Snaps a cabinet heater onto its rail and lets it go again. Origin: middle of the rail, on the front face of its lips; x towards the heater, z up, in mm.

- Rail: lower edge between z −17.3 and −17.6, lip 1 thick behind x 0.
- A fixed clip plate fills x 0 to 0.8, with gaps 3.6 wide at y ±9.3, from z −14.5 down.
- Heater wall at x 7.5. Two bosses, 6 across, stand out from it at z ±22; ribs at y ±7.8 flank the space above z −14.5.
- Spring: 5 across, centred on x 4.8 in a channel 5.6 wide, whose walls reach x 2.3; top end at z 7. It pushes up with 15 N, and 22 N after 2.8 of travel.
- Pushing the heater home moves the part down; 60 N at most.
- A screwdriver from above must release it.
- No rattle on the rail.

The spring does the yielding, so this piece only has to be stiff and slide. Plated DC01 strip, 1.2 mm thick, is enough, and stamping forms the noses, lug and push tab from one blank.

Two slots, 6.4 mm wide and 8.8 mm long, run on the bosses. Their ends stop the travel at 0 and 2.8 mm. At full travel the noses lie at z −18.1, at least 0.5 mm below the rail's edge, and the heater swings free.

Each nose has a ramp of about 44°. With friction of 0.2, pushing home takes about 22 × tan 55° = 31 N. On the side towards the clip plate, a 45° face meets the back corner of the lip before the catch is fully up. The spring therefore keeps wedging the lip against the clip plate, which stops the rattle.

A lug 4.6 mm wide, bent out of a window, rests on the spring. The top edge, at z 35, is folded towards the heater as a ledge for the screwdriver.

The part in CadQuery (millimetres):

```python
"""Rail catch. The origin is the middle of the rail, on the front face of its lips. A screwdriver on its top pushes it down and frees the heater."""

import math

import cadquery as cq

RIB_H = 6.7
BOSS_D = 6.2
PLAY = 0.2
RECESS = 35.4
LIP_SLOT = 1.2
CLIP_T = 0.8
CLIP_DEPTH = 5.2
CLIP_SCREW_Z = 22  # clear of the rail
SEAT = RECESS / 2
CATCH_T, CATCH_W, CATCH_TOP, CATCH_FOOT, STROKE, GUIDE_W = 1.2, 15, 35, -28, 2.8, 6.4
NOSE_TOP, NOSE_FOOT, NOSE_LAND, RAMP_H = -15.3, -22.4, 0.6, 3.1
LUG_W = 4.6
LUG_WINDOW_H = 8.6
SPRING_L = 25
SPRING_Z = -18
WALL_X, CATCH_X, CATCH_Y = CLIP_T + RIB_H, CLIP_T + (PLAY + CATCH_T) / 2, CATCH_W / 2 + 1.5 * CATCH_T
NOSE_X = CATCH_X - 1.5 * CATCH_T
LUG_Z = SPRING_Z + SPRING_L + CATCH_T / 2
LUG_ROOT, GUIDE_L = LUG_Z + 2 * CATCH_T, BOSS_D - PLAY + STROKE
PUSH_PATH = [(CATCH_X, CATCH_FOOT), (CATCH_X, CATCH_TOP), (WALL_X - 2 * PLAY, CATCH_TOP)]
LUG_PATH = [(CATCH_X, LUG_ROOT), (CATCH_X, LUG_Z), (WALL_X - 2 * PLAY, LUG_Z)]
NOSE_PATH = [(CATCH_X, CATCH_W / 2 - CATCH_T), (CATCH_X, CATCH_Y), (NOSE_X - 1, CATCH_Y)]
NOSE = [(NOSE_X, NOSE_FOOT), (-CLIP_DEPTH, NOSE_FOOT), (-CLIP_DEPTH, NOSE_TOP - RAMP_H), (-LIP_SLOT - PLAY - NOSE_LAND, NOSE_TOP),
        (-LIP_SLOT - PLAY, NOSE_TOP), (-LIP_SLOT, LIP_SLOT - SEAT), (NOSE_X, -SEAT - NOSE_X)]


def bent_strip(workplane, path, thickness, ratio):
    """The section of a strip along a centre line."""
    (_, y0), (x1, y1), (x2, _) = path
    # Half the thickness, signed towards the outside of the bend
    dx = math.copysign(thickness / 2, x1 - x2)
    dy = math.copysign(thickness / 2, y1 - y0)
    # Centre of the bend
    cx, cy = x1 - (2 * ratio + 1) * dx, y1 - (2 * ratio + 1) * dy
    return (
        workplane.moveTo(x1 + dx, y0)
        .lineTo(x1 + dx, cy)
        .tangentArcPoint((cx, y1 + dy), relative=False)
        .lineTo(x2, y1 + dy)
        .lineTo(x2, y1 - dy)
        .lineTo(cx, y1 - dy)
        .tangentArcPoint((x1 - dx, cy), relative=False)
        .lineTo(x1 - dx, y0)
        .close()
    )


catch = bent_strip(cq.Workplane("XZ"), PUSH_PATH, CATCH_T, 1).extrude(CATCH_W / 2, both=True)

guides = (
    cq.Workplane("YZ")
    .pushPoints([(0, STROKE / 2 - CLIP_SCREW_Z), (0, STROKE / 2 + CLIP_SCREW_Z)])
    .slot2D(GUIDE_L, GUIDE_W, 90)
    .extrude(WALL_X)
)
lug_window = (
    cq.Workplane("YZ")
    .center(0, LUG_ROOT - LUG_WINDOW_H / 2)
    .rect(LUG_W + 2 * CATCH_T, LUG_WINDOW_H)
    .extrude(WALL_X)
)
lug = bent_strip(cq.Workplane("XZ"), LUG_PATH, CATCH_T, 1).extrude(LUG_W / 2, both=True)
catch = catch.cut(guides).cut(lug_window).union(lug)

# Each nose rides over the lower lip on its ramp, and wedges it against the clip's plate
nose_bend = bent_strip(cq.Workplane("XY", origin=(0, 0, NOSE_FOOT)), NOSE_PATH, CATCH_T, 1).extrude(NOSE[-1][1] - NOSE_FOOT)
nose = (
    cq.Workplane("XZ", origin=(0, CATCH_Y, 0))
    .polyline(NOSE)
    .close()
    .extrude(CATCH_T / 2, both=True)
    .union(nose_bend)
)
catch = catch.union(nose).union(nose.mirror("XZ"))

result = catch
```
